A hook that swings out from under one table and holds the next one, end to end.

- Datum: hinge axis; x toward the neighbour, z up.
- Hinge: 4 mm pin between two cheeks 33 mm apart.
- Both tables' rims cross its path, from x = 25.5 to 77.5. Each has a notch there, 40 mm wide at its flat roof, z = -6.5; the rims' undersides are at z = -14.5.
- It must catch behind the far rim's inner face, x = 77.5, above the notch. Free height there: up to z = 17.5.
- Detent: a sprung 90° nose at x = 0 points down to z = 12.7 and must hold the hook both out and stowed, 181° apart.
- Stowed, it has 110 mm toward -x, under a plate at z = 14.5.
- Pulled when a row is nudged; used in all weathers.
- Two per table, 100,000 a year.

To fit the notches, the hook is a flat bar 7.5 mm thick and 32 mm wide, lying between z = -14 and -6.5. At its end a barb rises 16 mm. Its inner face is at x = 79.5, which leaves 2 mm of play behind the far rim, and its top corner is cut back to lead in.

The rim bears on the barb level with the hinge or up to 7 mm above it, about 80 mm out. A pull therefore tends to open the hook slightly, but friction above 7/80 = 0.09 holds it shut.

The hub has a 14 mm radius, with a 1.3 mm deep V-notch for the detent at each end of the swing.

I mould it in polypropylene along the hinge axis. Cores from both sides leave a 2 mm web and walls of about 2.4 mm, so most of it cools evenly; the hub keeps a thicker spot. The hinge hole is tapered from the middle for draft.

The model, in FreeCAD:

```python
"""Connector. Flips out and hooks behind the next table's lip; cored from both sides, with a notch in its hub for each end of the swing."""

from math import acos, asin, atan, atan2, cos, degrees, hypot, radians, sin, sqrt, tan
import FreeCAD as App
import Part
from FreeCAD import Vector

LENGTH = 1829
DEPTH = 45
HEIGHT = 743
NOTCH_H = 8
DRAFT = 1
LIP = 26
BAY = 13
FIX_PLAY = 0.2
HINGE_X = 863
HINGE_D = 4
HUB_R = 14
HOOK_W, HOOK_T, HOOK_H, HOOK_R, HOOK_PLAY, HOOK_WALL, HOOK_WEB = 32, 7.5, 16, 1, 2, 2.4, 2
MOUNT_L = 54
MOUNT_T = 3
MOUNT_NOSE = 14
DETENT = 1.3
LIP_Z = HEIGHT - DEPTH
BAY_Z = HEIGHT - BAY
HINGE_Z = LIP_Z + NOTCH_H + HUB_R - HOOK_T
HOOK_L = LENGTH / 2 + LIP + HOOK_PLAY + HOOK_T - HINGE_X
MOUNT_Z = BAY_Z - MOUNT_T - HINGE_Z  # the mount's face, above the hinge
HOOK_SWING = 180 + degrees(atan((MOUNT_Z - HUB_R) / (MOUNT_L - MOUNT_NOSE)))

ORIGIN, X_AXIS, Z_AXIS = Vector(0, 0, 0), Vector(1, 0, 0), Vector(0, 0, 1)


def outline(arcs, grow=0):
    """A closed wire of arcs (x, y, radius, start angle, end angle), grown sideways, with lines across the gaps."""
    corners = []
    for cx, cy, radius, first, last in arcs:
        radius += grow if last > first else -grow
        angles = [radians(a) for a in (first, (first + last) / 2, last)]
        corners.append([Vector(cx + radius * cos(a), cy + radius * sin(a), 0) for a in angles])
    edges = []
    for corner, following in zip(corners, corners[1:] + corners[:1]):
        edges.append(Part.Arc(*corner).toShape())
        if corner[2].distanceToPoint(following[0]) > 1e-6:
            edges.append(Part.LineSegment(corner[2], following[0]).toShape())
    return Part.Wire(edges)


def drafted(base, top):
    """The solid from the base outline to the top one, raised by half the hook's width."""
    return Part.makeLoft([base, top.translated(Vector(0, 0, HOOK_W / 2))], True, True)


barb, bar, bore = HOOK_L - HOOK_T, HOOK_T - HUB_R, (HINGE_D + FIX_PLAY) / 2
tip = bar + HOOK_H
spread = HOOK_W / 2 * tan(radians(DRAFT))  # what the draft adds up to at each side

# drawn flat, with the hinge along Z
ease = HOOK_R * tan(radians(22.5))
neck_y = bar + HOOK_R
neck_x = sqrt((HUB_R + HOOK_R) ** 2 - neck_y**2)
neck = degrees(asin(neck_y / (HUB_R + HOOK_R)))
section = [
    (HOOK_L - HOOK_R, HOOK_R - HUB_R, HOOK_R, -90, 0),
    (HOOK_L - HOOK_R, tip - HOOK_R, HOOK_R, 0, 90),
    (barb + HOOK_WALL + ease, tip - HOOK_R, HOOK_R, 90, 135),
    (barb + HOOK_R, tip - HOOK_WALL - ease, HOOK_R, 135, 180),
    (barb - HOOK_R, bar + HOOK_R, HOOK_R, 0, -90),
    (neck_x, neck_y, HOOK_R, -90, neck - 180),
    (0, 0, HUB_R, neck, 270),
]
body = drafted(outline(section), outline(section, -spread))

# the notches widen as the body narrows
squares = [
    Part.makePolygon([Vector(i * size, HUB_R + DETENT + j * size, 0) for i, j in ((1, 0), (0, 1), (-1, 0), (0, -1), (1, 0))])
    for size in (2 * DETENT, 2 * DETENT + spread * sqrt(2))
]
notch = drafted(*squares)
for turn in (0, HOOK_SWING):
    body = body.cut(notch.rotated(ORIGIN, Z_AXIS, turn))
body = body.fuse(body.mirror(ORIGIN, Z_AXIS))

# the channel along the bar and up the hook
x, y, r = barb + HOOK_T / 2, bar - HOOK_T / 2, HOOK_T / 2 - HOOK_WALL
start, end = 2 * HOOK_WALL, tip - 2 * HOOK_WALL
channel = [
    (x - HOOK_WALL, y + HOOK_WALL, HOOK_WALL + r, -90, 0),
    (x, end, r, 0, 180),
    (x - HOOK_WALL, y + HOOK_WALL, HOOK_WALL - r, 0, -90),
]


def pocket(grow=0):
    """The outline of the hub's pocket and the channel that runs into it, grown sideways."""
    pocket_r = HUB_R - DETENT - HOOK_WALL
    hub_r, end_r = pocket_r + grow, r + grow
    reach, bearing = hypot(start, y), degrees(atan2(y, start))
    # where the channel's round end meets the hub's circle, seen from the centre of each
    at_hub = degrees(acos((reach**2 + hub_r**2 - end_r**2) / (2 * reach * hub_r)))
    at_end = degrees(acos((reach**2 + end_r**2 - hub_r**2) / (2 * reach * end_r)))
    hub = (0, 0, pocket_r, degrees(asin((y + end_r) / hub_r)), 360 + bearing - at_hub)
    return outline(channel + [hub, (start, y, r, 180 + bearing + at_end, 270)], grow)


boss = Part.makeCone(bore + HOOK_WALL, bore + HOOK_WALL - spread, HOOK_W / 2)
core = drafted(pocket(), pocket(spread)).cut(boss)
web = Vector(0, 0, HOOK_WEB / 2)
body = body.cut(core.translated(web)).cut(core.mirror(ORIGIN, Z_AXIS).translated(-web))
body = body.makeFillet(HOOK_R, [e for e in body.Edges if abs(abs(e.CenterOfMass.z) - HOOK_WEB / 2) < 0.01])

pin = Part.makeCone(bore, bore + spread, HOOK_W / 2)
body = body.cut(pin).cut(pin.mirror(ORIGIN, Z_AXIS))

result = body.rotated(ORIGIN, X_AXIS, 90)
Part.show(result)
```
